- Seat for the head of the screw that holds a hand bar on the far side of a tool's upright.
- Datum: the screw's axis, on the upright's front face. The upright is a box tube, 60 mm wide with 8 mm corners and 110 mm deep. A sleeve inside it takes the clamping.
- The screw is M10 × 150 with a 16 mm head. It passes this part and the upright, then enters the hand bar, which has 19 mm of thread. At least 10 mm of that must be used, and the screw must not run out of thread.
- The front face is free for 100 mm above and below the axis.
- Load: the screw's clamping, and up to 70 N of hand push on the bar.
- Indoors, within reach of hands.
- 120 a year.

The screw's length sets the thickness. Of its 150 mm the upright takes 110, and the bar can use 10 to 19, so the block must be between 21 and 30 mm thick. Twenty-five leaves 15 mm of thread engaged, one and a half times the diameter.

The width is 44 mm, exactly the flat between the upright's rounded corners, so the block's sides don't overhang them. The 50 mm height is free.

It is sawn from aluminium flat bar, which gives the thickness and finished faces without milling. One 11 mm hole is drilled through in a jig. The clamping runs straight from the screw's head through the block into the sleeve, so the tube's wall isn't crushed. Aluminium can stay bare indoors.

The block stands 25 mm out from the upright, within reach of hands, and the saw leaves its edges and corners sharp. So all its outer edges get a 1 mm chamfer, which a file can cut. The four edges that lie on the upright are out of reach, and are only deburred so that the block sits flat.

The part in CadQuery (millimetres):

```python
"""Steady block. It lies on the upright's front face at z = 0, with z pointing away from the upright and y up."""

import cadquery as cq

CLEAR = {3: 3.4, 4: 4.5, 5: 5.5, 6: 6.6, 8: 9, 10: 11, 12: 13.5, 16: 17.5}  # ISO 273 medium

STEADY_BLOCK = (44, 50, 25)
STEADY_BLOCK_EDGE = 1  # chamfer on the edges within reach of hands
STEADY_BLOCK_HOLE = CLEAR[10]

result = (
    cq.Workplane("XY")
    .box(*STEADY_BLOCK, centered=(True, True, False))
    .edges("|Z or >Z")  # all but those round the face at z = 0
    .chamfer(STEADY_BLOCK_EDGE)
    .faces(">Z")
    .workplane(origin=(0, 0, STEADY_BLOCK[2]))
    .hole(STEADY_BLOCK_HOLE)
)
```
